A toy drone's front camera sits in a small two-part drum that the user tilts with a finger. This is the rear half.

Datum: the tilt axis (x); the lens looks along −y, z is up when it looks level. Millimetres.

- Front half: joins on the plane y = 0. There it is a drum of 7.6 radius, x ±7.45, with half trunnions of 2 radius out to x ±10.9, and a half collar of 3 radius out to x 8.48. It has two holes at x ±5.5, z 4.4, 1.35 across and 2.1 deep. It is ABS.
- Camera module, 7 × 7: its back is at y −4.9 and must be kept on its seat. A ribbon 8.5 wide leaves it rearward.
- Bearings: 4.2 bore, from x 8.6 to 9.5 on each side.
- End stops: fixed ribs beside each trunnion, x 9.3 to 11.1, their tops level with the axis, starting 2.5 mm ahead of it and 2.8 mm behind. Travel: 6° up to 90° down.
- Friction to overcome: about 5 mN m. An O-ring, 4 bore and 1.5 cord, sits on the −x trunnion, squeezed between the drum's end and the bearing; it pushes the collar toward the other bearing.
- Yearly need: 200,000.

ABS suits this half because the front is ABS and the two can be cemented. It is injection moulded and drawn straight back along the lens, so everything on it runs in y.

The outline repeats the front's joint face: half drum, half trunnions, half collar. The drum's wall is 1.1 mm. Two pegs, 1.2 mm across and 1.8 long, enter the front's holes and line up the trunnion halves, which matters because they turn as one round pin. Behind each peg is a 1.3 mm rib, centred on it, that stands in from the drum's end wall and runs back to the rear wall. Solid bosses there would be 3.65 mm thick on a 1.1 mm wall: they would leave sink marks on the drum and lengthen the moulding cycle. A rib thinner than the peg won't do either, as the peg would overhang it and catch in the mould. So the rib is still a little thicker than the wall, and may leave a faint sink mark of its own.

A 1.8 mm post reaches forward from the rear wall to y −4.9 and backs up the camera module. Below the axis a slot 8.8 × 1.2 mm lets the ribbon out.

For the stops, each trunnion ends in a sector of 3.6 mm radius and 1.1 thick. The ribs lie 180 degrees apart, and the travel is 96, so the sector spans the remaining 84. It starts 6 degrees above the rearward direction, which puts the upper stop at 6 degrees up.

The part in CadQuery (millimetres):

```python
"""Camera back."""

from math import cos, radians, sin, tan
import cadquery as cq

TILT_UP = 6  # the lens looks this far above level on its upper stop
DRAFT = 0.6
ROUND_DRAFT = 1.3
NOTCH_HALF = 8.4
DRUM_R, DRUM_HALF, POD_WALL = 7.6, 7.45, 1.1
TRUNNION_R = 2
TRUNNION_END = 10.9
STOP_R = 3.6
STOP_T = 1.1
POD_PEGS, POD_PEG_D, POD_PEG_L = [(-5.5, 4.4), (5.5, 4.4)], 1.2, 1.8
MODULE_T = 3.5
MODULE_SEAT = 8.4
RIBBON_SLOT_Z = -3.6


def lean(height, draft=DRAFT):
    """What the draft amounts to over a height."""
    return height * tan(radians(draft))


def turned(points):
    """An outline of (radius, y) turned about the y axis."""
    return cq.Workplane("XY").polyline(points).close().revolve(360, (0, 0, 0), (0, 1, 0))


def post(d, y0, y1, draft=ROUND_DRAFT):
    """A round boss that is d across at its free end y0 and grows by the draft toward its root y1."""
    return turned([(0, y0), (d / 2, y0), (d / 2 + lean(abs(y1 - y0), draft), y1), (0, y1)])


def drum(wall):
    """The rear half of the drum, set in by a wall, with draft on its ends."""
    r, half = DRUM_R - wall, DRUM_HALF - wall
    ends = cq.Workplane("ZX").rect(2 * (r + 1), 2 * half).extrude(r + 1, taper=DRAFT)
    return cq.Workplane("YZ").circle(r).extrude(half + 1, both=True).intersect(ends)


def rib(x, z, depth=8):
    """A rib behind a peg, which narrows toward the parting plane."""
    x0, x1 = x - 0.8 * x / abs(x), 1.6 * x
    return (
        cq.Workplane("XZ", origin=((x0 + x1) / 2, depth, z))
        .rect(abs(x1 - x0) + 2 * lean(depth), 1.3 + 2 * lean(depth))
        .extrude(depth, taper=DRAFT)
    )


def drum_half():
    """The rear half drum with its halves of the trunnions and of the thrust collar, and a rib behind each peg."""
    trunnions = cq.Workplane("YZ").circle(TRUNNION_R).extrude(TRUNNION_END, both=True)
    collar = cq.Workplane("YZ").workplane(offset=NOTCH_HALF + 0.08 - 1.2).circle(TRUNNION_R + 1).extrude(1.2)
    rear = cq.Workplane("XY").box(30, 20, 20, centered=(True, False, True))
    part = drum(0).union(trunnions.union(collar).intersect(rear))
    # the ribs are just wider than the pegs: solid corners would sink, and thinner ribs would leave the pegs undercut
    cavity = drum(POD_WALL)
    for x, z in POD_PEGS:
        cavity = cavity.cut(rib(x, z))
    return part.cut(cavity)


def make_camera_back():
    back = drum_half()
    start, middle = radians(TILT_UP), radians((TILT_UP + 90) / 2)
    for x in (-TRUNNION_END, TRUNNION_END - STOP_T):  # these sectors meet the fixed ribs at both ends of the tilt
        stop = (
            cq.Workplane("YZ", origin=(x, 0, 0))
            .lineTo(STOP_R * cos(start), STOP_R * sin(start))
            .threePointArc((STOP_R * cos(middle), STOP_R * sin(middle)), (0, STOP_R))
            .close()
            .extrude(STOP_T)
        )
        back = back.union(stop)
    r = POD_PEG_D / 2
    peg = turned([(0, 0), (r, 0), (r, 0.3 - POD_PEG_L), (r - 0.2, -POD_PEG_L), (0, -POD_PEG_L)])
    for x, z in POD_PEGS:
        back = back.union(peg.translate((x, 0, z)))
    back = back.union(post(1.8, MODULE_T - MODULE_SEAT, DRUM_R - 0.7).translate((0, 0, 1.5)))  # holds the camera module on its seat
    ribbon_slot = cq.Workplane("XY").box(8.8, 9, 1.2, centered=(True, False, True)).translate((0, 1, RIBBON_SLOT_Z))
    return back.cut(ribbon_slot)


result = make_camera_back()
```
